A micro servo needs a cover that closes its case from below, protects the circuit board and backs up the position sensor. The datum is the middle of the base. The cover meets the middle case at 7.4 mm height, inside a 23.4 x 12.5 mm panel cut-out. A rebate inside the middle case's rim, 0.7 mm high, takes the cover's half-lap; it leaves 0.45 mm of that case's wall, along 16.1 mm of each side and 6.1 mm of the +x end. The board, 20.2 x 9.5 x 0.8 mm, has its underside at 2.3, with solder tails down to 1.6. Its corners are cut away to a radius of 1.6 mm about the screws. Its edge notches at x = -5.45 are 1.6 mm wide and start 3.25 mm from the centre line. Through them the sensor's underside, at 11.9 and 9 mm wide, must be held up. The motor, 8 mm along x and 10 mm across its round sides, stands on the board at x = 5.9, with its lower end at 3.1. Four 1.2 mm screws with heads 2.4 mm across and 0.8 high enter at (±10.1, ±4.65) and may not stand proud. Three 1.2 mm lead cores leave at the -x end, centred at 1.7; a dovetailed tongue, 3.8 mm wide outside and 4.8 inside, comes down on them to 2.18. The maker needs 100,000 covers a year.

Two posts do the unusual work. Each is about 0.9 mm wide, passes through a board notch and ends at 11.945 mm, 0.045 mm into the sensor. Their chamfered tips crush as the screws draw up, so the sensor sits without play.

The cover is injection moulded in PA6-GF30 and parted at its rim. From 7.4 up to 8.0 mm height each post is carried back to join the half-lap behind it. A free post would leave a slit there 0.1 mm wide and 0.6 mm deep, and a fin of mould steel that thin would soon break. The middle case's rebate, which reaches up to 8.1 mm, leaves room for this. The lead's slot is open at the top, so the mould's core can form it without a slide. The slot's floor lies at 1.22 mm, which leaves 0.96 mm under the tongue and squeezes the 1.2 mm cores. The slot follows the dovetail, so a tug is carried by the end wall.

Corner ledges stand 0.15 mm under the board and keep it from sliding down. The 1 mm floor has three ribs 0.4 mm high, which stay 0.2 mm below the solder tails. Corner recesses 0.8 mm deep bring the screw heads flush with the base.

The part in CadQuery (millimetres):

```python
"""Bottom cover."""

from math import radians, tan
import cadquery as cq

LENGTH = 23
WIDTH = 12.1
WALL, CORNER_R, DRAFT = 1.0, 1.2, 0.5
LOWER_SEAM = 7.4
BLEND_R = 0.2
INSIDE_R = 0.3
SCREW_X = 10.1
SCREW_Y = 4.65
SCREW_HEAD_H = 0.8
HEAD_RECESS_R = 1.5
SCREW_CLEAR_D = 1.3
SCREW_BOSS_R = 1.4
LEDGE_R = 2.3
LEDGE_GAP = 0.15
DECK_Z = 16.1
DECK_T = 1
LIP_H = 0.6
LAP_T = 0.5
LAP_L = 16
LAP_END_L = 6
FIT = 0.05
RIB_T = 0.9
FLOOR_RIB_T = 0.6
FLOOR_RIB_H = 0.4
FLOOR_RIBS = 3
POST_Y = 3.7
SMALL_LEAD_IN = 0.2
CRUSH = 0.09
MOTOR_X = 5.9
MOTOR_D = 10
MOTOR_FLATS = 8
MOTOR_L = 12
POT_H = 3.2
BOARD_T = 0.8
WIRE_D, LEAD_SLOT_W, LEAD_PINCH, DOVETAIL = 1.2, 3.8, 0.12, 0.5  # the case pinches the lead from both sides
SLOPE = tan(radians(DRAFT))
OUTPUT_X = -(LENGTH - WIDTH) / 2
DECK_UNDER = DECK_Z - DECK_T
BOARD_Z = DECK_UNDER - MOTOR_L - BOARD_T
LEAD_Z = BOARD_Z - WIRE_D / 2
POT_UNDER = DECK_UNDER - POT_H
MOTOR_AT = (MOTOR_X, 0)
SCREWS_AT = [(i * SCREW_X, j * SCREW_Y) for i in (-1, 1) for j in (-1, 1)]


def level(z):
    return cq.Workplane("XY", origin=(0, 0, z))


def drafted(plan, z, amount, angle=DRAFT):
    """Extrudes a sketch up or down from z, with walls that lean in by the mould's draft."""
    return level(z).placeSketch(plan).extrude(amount, taper=angle)


def room_outline(inset, boss_r):
    """The inside of the case, less the four screw bosses."""
    # the circles are turned so that they start outside the room
    bosses = [cq.Location((x, y, 0), (0, 0, 1), 0 if x > 0 else 180) for x, y in SCREWS_AT]
    return (
        cq.Sketch()
        .rect(LENGTH - 2 * inset, WIDTH - 2 * inset)
        .push(bosses)
        .circle(boss_r, mode="s")
        .reset()
        .vertices()
        .fillet(INSIDE_R)
    )


def half_lap():
    """The seam's half-lap, along both sides and the end away from the lead."""
    end = LENGTH / 2 - (WALL - LAP_T)
    up = (True, True, False)
    sides = level(LOWER_SEAM).box(LAP_L, WIDTH - 2 * (WALL - LAP_T), LIP_H, centered=up)
    tip = level(LOWER_SEAM).center(end / 2, 0).box(end, LAP_END_L, LIP_H, centered=up)
    return sides.union(tip).cut(drafted(room_outline(WALL, SCREW_BOSS_R), LOWER_SEAM, LIP_H, 0))


def motor_room(z, depth, play):
    """Room for the motor: round, with two flats."""
    barrel = cq.Sketch().push([MOTOR_AT]).circle(MOTOR_D / 2 + play)
    flats = cq.Sketch().push([MOTOR_AT]).rect(MOTOR_FLATS + 2 * play, 2 * MOTOR_D)
    return drafted(barrel, z, depth).intersect(drafted(flats, z, depth))


def lead_slot():
    """Slot for the lead in the cover's end wall"""
    depth = LEAD_Z - WIRE_D / 2 + LEAD_PINCH - LOWER_SEAM
    end, outer = -LENGTH / 2, LEAD_SLOT_W / 2 + FIT
    mouth = (
        level(LOWER_SEAM)
        .center(end - WALL / 2, 0)
        .rect(2 * WALL, 2 * outer)
        .extrude(depth, taper=DRAFT)
    )
    # Dovetailed, so that a pull on the lead goes into the cover's wall.
    dovetail = (
        level(LOWER_SEAM)
        .polyline([
            (end - WALL, -outer + DOVETAIL),
            (end + WALL, -outer - DOVETAIL),
            (end + 2 * WALL, -outer - DOVETAIL),
            (end + 2 * WALL, outer + DOVETAIL),
            (end + WALL, outer + DOVETAIL),
            (end - WALL, outer - DOVETAIL),
        ])
        .close()
        .extrude(depth, taper=DRAFT)
    )
    return mouth.union(dovetail)


def pot_posts():
    """Two posts rise past the board and hold the potentiometer up against the deck; their narrow tips crush as the screws draw up"""
    top, back = POT_UNDER + CRUSH / 2, WIDTH / 2 - WALL - 2 * FIT

    def post(z, height, back, grow=0.0):
        return (
            level(z)
            .center(OUTPUT_X, (POST_Y + back) / 2)
            .rect(RIB_T + 2 * grow, back - POST_Y + 2 * grow)
            .extrude(height, taper=DRAFT)
        )

    posts = post(LOWER_SEAM, top - LOWER_SEAM, back).faces(">Z").edges().chamfer(SMALL_LEAD_IN)
    # under the seam each is a rib on the wall
    rib_h = LOWER_SEAM - WALL
    posts = posts.union(post(WALL, rib_h, (WIDTH - WALL) / 2, rib_h * SLOPE))
    # beside the half-lap each joins it: a slit there would need too thin a fin in the mould
    posts = posts.union(post(LOWER_SEAM, LIP_H, (WIDTH + LAP_T) / 2 - WALL))
    return posts.mirror("XZ", union=True)


def screw_hole():
    """A round seat with a lead-in, which widens upwards."""
    z, r = SCREW_HEAD_H, SCREW_CLEAR_D / 2
    return (
        cq.Workplane("XZ")
        .polyline([
            (0, z),
            (r + SMALL_LEAD_IN, z),
            (r, z + SMALL_LEAD_IN),
            (r + SLOPE * LOWER_SEAM, z + LOWER_SEAM),
            (0, z + LOWER_SEAM),
        ])
        .close()
        .revolve(360, (0, 0, 0), (0, 1, 0))
    )


ledge = BOARD_Z - LEDGE_GAP

case = cq.Sketch().rect(LENGTH, WIDTH).vertices().fillet(CORNER_R)
part = drafted(case, LOWER_SEAM, -LOWER_SEAM).faces("<Z").edges().fillet(BLEND_R)

# recesses for the screw heads, open at the corners
recesses = (
    cq.Sketch()
    .push([(x + x / SCREW_X * HEAD_RECESS_R, y + y / SCREW_Y * HEAD_RECESS_R) for x, y in SCREWS_AT])
    .rect(4 * HEAD_RECESS_R, 4 * HEAD_RECESS_R)
    .reset()
    .vertices()
    .fillet(HEAD_RECESS_R)
)
part = part.cut(drafted(recesses, 0, SCREW_HEAD_H, 2))

part = part.union(half_lap())

# room for the board; four corner ledges keep it and the motor from sliding down
part = part.cut(drafted(room_outline(WALL, SCREW_BOSS_R), LOWER_SEAM, ledge - LOWER_SEAM))
pocket = (
    drafted(room_outline(WALL + (LOWER_SEAM - ledge) * SLOPE, LEDGE_R), ledge, WALL - ledge)
    .faces("<Z")
    .edges()
    .fillet(INSIDE_R - FIT)
)
part = part.cut(pocket)

# room for the motor's round sides
part = part.cut(motor_room(LOWER_SEAM + LIP_H, ledge - LOWER_SEAM - LIP_H, 3 * FIT))

# floor ribs
floor_ribs = cq.Sketch().rarray(abs(OUTPUT_X), 1, FLOOR_RIBS, 1).rect(FLOOR_RIB_T, WIDTH - WALL)
part = part.union(drafted(floor_ribs, WALL, FLOOR_RIB_H, 2))

part = part.union(pot_posts())
part = part.cut(lead_slot())
for x, y in SCREWS_AT:
    part = part.cut(screw_hole().translate((x, y, 0)))

result = part
```
